Our robot needs its emergency stop button on the back, at hand height, where a helper finds it without looking. Please design what holds the button.

It goes under a horizontal rib. Datum: the rib's underside at its rear edge, on the centreline. Two vertical M4 clearance holes pass through the rib 14 mm ahead of the datum, 70 mm apart. The button points straight back; its axis is 34 mm below the datum and its panel face 14 mm behind it. It needs a 22.5 mm hole, its ring nut is 27 mm across flats, and its head is 40 mm in diameter. Arm drives on both sides leave 130 mm of width. Expect a hard slap of 200 N. Stop buttons are red on a yellow ground. One a year.

One bend does it: a foot under the rib and a leg hanging behind it. I cut the blank by laser from 3 mm 5052-H32, which folds well at a 4 mm inside radius, and paint it yellow.

The slap acts 34 mm below the foot: 200 N x 34 mm = 6.8 N m at the bend. A leg 90 mm wide and 3 mm thick has 135 mm³, so it sees 50 MPa and doesn't take a set.

The leg is 66 mm high, which with its width leaves yellow showing all round the 40 mm red head. At 90 mm it also keeps 20 mm from the drives on each side. The foot is 40 mm deep, with two 4.5 mm holes 28 mm ahead of the leg's outer face, under the rib's holes. Its front end presses up against the rib when the button is struck, so the screws hold it from tilting.

The leg's two lower corners are rounded to a 10 mm radius, as a hand that slaps for the button without looking can be cut on square ones. For the same reason I deburr all the blank's edges before painting.

CAD program (CadQuery, mm):

```python
"""Stop bracket, drawn upside down: z runs down from the rib's underside, y runs forward from the button's panel face, 14 mm behind the brief's datum."""

import cadquery as cq

RIB_T = 12
RIB_Z = (770, 930)
STOP_Y, STOP_Z, STOP_HOLE = 350, 890, 22.5  # the stop button, on the back at a hand's height
STOP_W, STOP_T, STOP_REACH, STOP_H, STOP_BEND, STOP_CORNER = 90, 3, 40, 66, 4, 10  # its bracket
RADIO_Y = 322
RADIO_HOLES = 70
CLEAR = {2: 2.4, 2.5: 2.9, 3: 3.4, 4: 4.5, 5: 5.5, 6: 6.6, 8: 9}


def span(size, middle=0):
    return middle - size / 2, middle + size / 2


def angle_section(reach, height, thick, bend):
    """A sketch of a bent bracket: its floor runs along y, its leg along z."""
    outer = bend + thick
    return (
        cq.Workplane("YZ")
        .moveTo(outer, 0)
        .lineTo(reach, 0)
        .lineTo(reach, thick)
        .lineTo(outer, thick)
        .tangentArcPoint((thick, outer), relative=False)
        .lineTo(thick, height)
        .lineTo(0, height)
        .lineTo(0, outer)
        .tangentArcPoint((outer, 0), relative=False)
        .close()
    )


STOP_TOP = RIB_Z[1] - RIB_T / 2
STOP_SCREWS = [(x, STOP_Y - RADIO_Y) for x in span(RADIO_HOLES)]


def make_stop_bracket():  # hangs under the upper rib, and is the stop button's yellow ground
    button = cq.Workplane("XZ").center(0, STOP_TOP - STOP_Z).circle(STOP_HOLE / 2).extrude(-STOP_T)
    screws = cq.Workplane("XY").pushPoints(STOP_SCREWS).circle(CLEAR[4] / 2).extrude(STOP_T)
    return (
        angle_section(STOP_REACH, STOP_H, STOP_T, STOP_BEND)
        .extrude(STOP_W / 2, both=True)
        .edges("|Y")
        .edges(">Z")
        .fillet(STOP_CORNER)  # spares the hand that slaps; all edges are deburred before painting
        .cut(button)
        .cut(screws)
    )


result = make_stop_bracket()
```
